A spraying drone's eyes sit on a level 18 mm cross bar ahead of its tank, which begins 19 mm behind the bar's axis; places here are from the middle of that axis. Two M4 bolts pass through the bar 20 mm to each side, their tops leaning 15° aft; a camera with lamps (89 g, M3 screws at ±18, 74 mm up) and a radar (80 g, M3 at ±22, 32 mm up) look forward with their backs 40 mm ahead, and a second radar (45 g, M3 at ±22, 22 mm ahead) looks straight down from 30 mm below. Rotor vibration and wash water reach it, and one goes on each of 200 machines a year.

Three sensors need an upright face and a level one, while the bolts that fix them lean by 15°. One printed nylon piece takes in all these directions without tooling, which suits 200 a year.

A sleeve of 25 mm, 58 mm long, slides on the bar with 0.3 mm of play. It stays 6.5 mm clear of the tank. The holes through it are tilted to suit the bolts, so the panel comes out upright.

The panel is 62 mm wide, 114 mm high and 4 mm thick, and carries camera and radar on its front. A 4 mm shelf at its foot carries the downward radar. Two 3 mm ribs tie panel and shelf to the sleeve and rise behind the panel towards the camera, the heaviest and highest load. They stand 8 to 11 mm from the middle, so a key reaches all the screws beside them.

The model, in CadQuery:

```python
"""Sensor mount. Sleeved on the cross bar, which runs along x: an upright panel for camera and radar, and a shelf for the height radar."""

import cadquery as cq

ARM_Z = 343
CLEAR = {3: 3.4, 4: 4.5, 5: 5.5}  # clearance holes, ISO 273
PLATE_T = 2
FRAME_GAP = 44
FLOOR_Z = ARM_Z - FRAME_GAP / 2
UNDER_Z = FLOOR_Z - PLATE_T
LEG_D = 18
HOOP_Z = UNDER_Z - LEG_D / 2
FRONT_HOOP = (-204, -262, 92)
TEE_D = 25
TEE_BORE = 18.3
BOLT_HOLE = 4.3
PANEL_Y, PANEL_T, PANEL_W, PANEL_FROM, PANEL_TO = -36, 4, 62, -30, 84
CAMERA_Z = 74
RADAR_Z = 10
CAMERA_SCREWS, RADAR_SCREWS = [(-18, CAMERA_Z), (18, CAMERA_Z)], [(-22, RADAR_Z + 22), (22, RADAR_Z + 22)]
SHELF_SCREWS = [(-22, -22), (22, -22)]  # the height radar's


def bar_plane():
    """On the cross bar's middle: x along it, z up the front hoop."""
    top_y, foot_y, knee_z = FRONT_HOOP
    return cq.Plane(origin=(0, 0, 0), xDir=(1, 0, 0), normal=(0, top_y - foot_y, HOOP_Z - knee_z))


BAR_MIDDLE_HOLES = [(20, 0), (-20, 0)]

panel = (
    cq.Workplane("XZ", origin=(0, PANEL_Y, PANEL_FROM))
    .rect(PANEL_W, PANEL_TO - PANEL_FROM)
    .extrude(PANEL_T)
    .translate((0, 0, (PANEL_TO - PANEL_FROM) / 2))
    .edges("|Y")
    .fillet(4)
)
shelf = cq.Workplane("XY", origin=(0, PANEL_Y - 1, PANEL_FROM)).box(
    PANEL_W - 8, 23, PANEL_T, centered=(True, False, False)
)
mount = panel.union(shelf)

for x in (8, -11):
    rib = (
        cq.Workplane("YZ", origin=(x, 0, 0))
        .polyline([(PANEL_Y, PANEL_FROM + 1), (-15, PANEL_FROM + 1), (0, -8), (0, 10), (PANEL_Y, 60)])
        .close()
        .extrude(3)
    )
    mount = mount.union(rib)

sleeve = cq.Workplane("YZ", origin=(-(PANEL_W - 4) / 2, 0, 0)).circle(TEE_D / 2).extrude(PANEL_W - 4)
bore = cq.Workplane("YZ", origin=(-PANEL_W / 2, 0, 0)).circle(TEE_BORE / 2).extrude(PANEL_W)
bolt_holes = (
    cq.Workplane(bar_plane())
    .workplane(offset=-(TEE_D + 2) / 2)
    .pushPoints(BAR_MIDDLE_HOLES)
    .circle(BOLT_HOLE / 2)
    .extrude(TEE_D + 2)
)
panel_holes = (
    cq.Workplane("XZ", origin=(0, PANEL_Y + 5, 0))
    .pushPoints(CAMERA_SCREWS + RADAR_SCREWS)
    .circle(CLEAR[3] / 2)
    .extrude(10)
)
shelf_holes = (
    cq.Workplane("XY", origin=(0, 0, PANEL_FROM - 5))
    .pushPoints(SHELF_SCREWS)
    .circle(CLEAR[3] / 2)
    .extrude(10)
)

result = mount.union(sleeve).cut(bore).cut(bolt_holes).cut(panel_holes).cut(shelf_holes)
```
